- Both upper eyelids of a robot face, blinking together.
- Origin midway between the eyes, on the lids' axis (y). x forward.
- Eyeballs: 24 mm across, centred at y = ±31. They turn behind the lids and may stray 0.3 mm.
- The face skin's hollows are 14 mm in radius about the same centres.
- Fixed axle: 3 mm, ending at y = ±18. The lower lids' hubs occupy it out to y = ±13.7.
- Motion: 10° up and 40° down from rest. At rest the edge should stand 20° above straight ahead. The lower lid's edge waits 20.5° below, and its own drive can raise it by 15°.
- A push link moves the lids through a 2 mm pin, 11 mm from the axis and nearly straight up at rest. The link's near face is at y = 16.7.
- The link runs back and up, 42° above level, to an equal crank on the drive. The drive peaks at 0.3 N m, which is 27 N square to the crank. Along the slanting link that takes 40 N at rest and 50 N with the lids fully up.
- Skin-coloured. One set per head, 30 sets a year.

There are 2 mm between eyeball and face skin. I give the lids an inner radius of 12.4 mm and an outer one of 13.5, which leaves 0.4 mm to the eye, 0.5 mm to the skin and a 1.1 mm wall. Thin spherical shells with hubs and a crank in one piece call for resin printing.

Each shell covers 20° to 72° above straight ahead. Lowered by 40°, its edge stands at -20°, half a degree short of the lower lid at rest. When the lower lid has risen, the upper must stop as many degrees sooner, or their edges meet.

A curved bridge joins the two lids, so one drive closes both and they can't drift apart. The 8 mm hubs start at y = ±14, 0.3 mm outside the lower lids' hubs, and turn on the axle with a 3.2 mm bore. The bridge's ends are hollowed to clear the eyeballs.

The crank stands on the left hub, 11 mm long, 5 mm wide and 2.5 mm thick. Its end has a 5 mm boss with a 2.05 mm hole, into which the link's pin is glued.

The drive's peak makes the crank as wide as its boss. If the lids are held while fully up, 27 N square to the crank, 7 mm from the hub, put 18 MPa in its root. The link's other 42 N pull or push along the crank, 2.2 mm beside its middle, and add 21 MPa. That makes 39 MPa. A crank 3.6 mm wide would bear 65 MPa, about all that common printing resin bears.

CAD program (build123d, mm):

```python
"""Upper lids."""

import math
from build123d import *

X, Y, Z = Vector(1, 0, 0), Vector(0, 1, 0), Vector(0, 0, 1)
CUT = Mode.SUBTRACT
FAR = 1500
ALL = (-FAR, FAR)


def polar(radius, angle, centre=(0, 0)):
    return centre[0] + radius * math.cos(math.radians(angle)), centre[1] + radius * math.sin(math.radians(angle))


def both(size):
    return -size, size


GLUE_GAP = 0.05
HORN_Z = (13.2, 15)
CRANK = 11
KEEL = 3
EYE_Y = 31
EYE_RADIUS = 12
LINK_Y = KEEL / 2 + HORN_Z[1]
EYE_LINKS = {"eye tilt": (-1, 180, 270, [-20, 20]), "lower lids": (-1, 160, 112, [0, 15]), "upper lids": (1, 138, 95, [-40, 10])}
LID_HUBS = {"lower lids": (11, 13.7), "upper lids": (14, 18.4)}
AXLE_BORE = 3.2


def outline(corners):
    """A flat face through corners (x, y, z) or (x, y, z, radius)."""
    spots, runs = [Vector(c[:3]) for c in corners], []
    for k, corner in enumerate(corners):
        here, radius = spots[k], corner[3] if len(corner) > 3 else 0
        back, on = (spots[k - 1] - here).normalized(), (spots[(k + 1) % len(spots)] - here).normalized()
        if radius:
            half = math.radians(back.get_angle(on)) / 2
            leg = radius / math.tan(half)
            runs.append([here + back * leg, here + (back + on).normalized() * (radius / math.sin(half) - radius), here + on * leg])
        else:
            runs.append([here])
    edges = []
    for run, following in zip(runs, runs[1:] + runs[:1]):
        if len(run) == 3:
            edges.append(Edge.make_three_point_arc(*run))
        if (following[0] - run[-1]).length > 1e-6:
            edges.append(Edge.make_line(run[-1], following[0]))
    return Face(Wire(edges))


def slab(corners, axis, span):
    """An outline, given on the other two axes in x, y, z order, drawn along the axis over the span."""
    k, (low, high) = "xyz".index(axis), sorted(span)
    return Solid.extrude(outline([(*c[:k], low, *c[k:]) for c in corners]), (X, Y, Z)[k] * (high - low))


def prism(corners, axis, span, mode=Mode.ADD):
    add(slab(corners, axis, span), mode=mode)


def cylinders(diameter, axis, span, centres=((0, 0),)):
    k, (low, high) = "xyz".index(axis), sorted(span)
    return [Solid.make_cylinder(diameter / 2, high - low, Plane((*c[:k], low, *c[k:]), z_dir=(X, Y, Z)[k])) for c in centres]


def bosses(diameter, axis, span, centres=((0, 0),)):
    add(cylinders(diameter, axis, span, centres))


def holes(diameter, axis, span, centres=((0, 0),)):
    add(cylinders(diameter, axis, span, centres), mode=CUT)


def sector(inner, outer, span, y):
    """A face between two arcs in the plane at y."""
    def spot(radius, turn):
        x, z = polar(radius, turn)
        return x, y, z

    arcs = [Edge.make_three_point_arc(*(spot(radius, turn) for turn in (span[0], sum(span) / 2, span[1]))) for radius in (inner, outer)]
    return Face(Wire(arcs + [Edge.make_line(spot(inner, turn), spot(outer, turn)) for turn in span]))


def strap(a, b, width):
    """An outline with round ends about two points."""
    turn = math.degrees(math.atan2(b[1] - a[1], b[0] - a[0]))
    return [(*polar(width / math.sqrt(2), turn + corner, end), width / 2) for end, corner in ((a, 135), (a, 225), (b, -45), (b, 45))]


def eye_crank(name, span):
    """The arm by which a link turns a part about the eyes' axle."""
    side, _, turn, _ = EYE_LINKS[name]
    pin = polar(CRANK, turn)
    prism(strap((0, 0), pin, 5), "y", [side * y for y in span])  # the drive's peak puts 39 MPa in its root
    bosses(5, "y", (side * span[0], side * LINK_Y), [pin])
    holes(2 + GLUE_GAP, "y", (side * (LINK_Y - 3), side * LINK_Y), [pin])


name = "upper lids"

(cover, bridge), hub = {"upper lids": ((20, 72), (30, 70)), "lower lids": ((-44, -20.5), (-42, -20.5))}[name], LID_HUBS[name]
with BuildPart() as lids:
    for y in both(EYE_Y):
        shell = Pos(0, y, 0) * Rot(90, 0, 180) * Solid.make_sphere(EYE_RADIUS + 1.5).cut(Solid.make_sphere(EYE_RADIUS + 0.4))
        add(shell.intersect(Solid.extrude(sector(4.5, 20, cover, y=-60), Y * 120)).solids())
    extrude(sector(4.5, 7.5, bridge, y=-22), 44, dir=Y)
    for s in both(1):
        bosses(8, "y", (s * hub[0], s * hub[1]))
        extrude(sector(3, 5, bridge, y=s * hub[0]), hub[1] - hub[0], dir=Y * s)
        add(Pos(0, s * EYE_Y, 0) * Rot(90, 0, 180) * Solid.make_sphere(EYE_RADIUS + 0.4), mode=CUT)
    eye_crank(name, (hub[0], hub[0] + 2.5))
    holes(AXLE_BORE, "y", ALL)

result = lids.part
```
